Technicians looking down into an open server must be able to read the order in which to tighten a heatsink's four nuts. Please provide the surface for that text; the artwork comes later.

It goes on top of the heatsink's middle fin pack, whose folded aluminium edges form a nearly flat area 101 mm long and 44.9 mm wide, crossed by fine seams every 2.04 mm. Air passes beneath this surface, and the metal may reach 85 °C. The duct leaves 0.9 mm above the fins. It is put on after soldering and washing, and must not lift at its corners. We need 100,000 a year.

Self-adhesive PET film stands 85 °C, bridges the seams between the folds and needs no fastener. At 0.2 mm thick it leaves 0.7 mm under the duct.

It measures 72 x 44 mm. Across the fins that leaves about 0.4 mm at each side, so no edge hangs over. Along them 14.5 mm stays free at each end.

The corners have a 1.5 mm radius, because a sharp corner is the first place where a label peels. The outline is plain enough for a steel-rule die, which is cheap to make and cuts the film from a roll.

The model, in CadQuery:

```python
"""Label."""

import cadquery as cq

LABEL_L, LABEL_W, LABEL_T, LABEL_R = 72, 44, 0.2, 1.5

result = (
    cq.Workplane("XY")
    .rect(LABEL_L, LABEL_W)
    .extrude(LABEL_T)
    .edges("|Z")
    .fillet(LABEL_R)
)
```
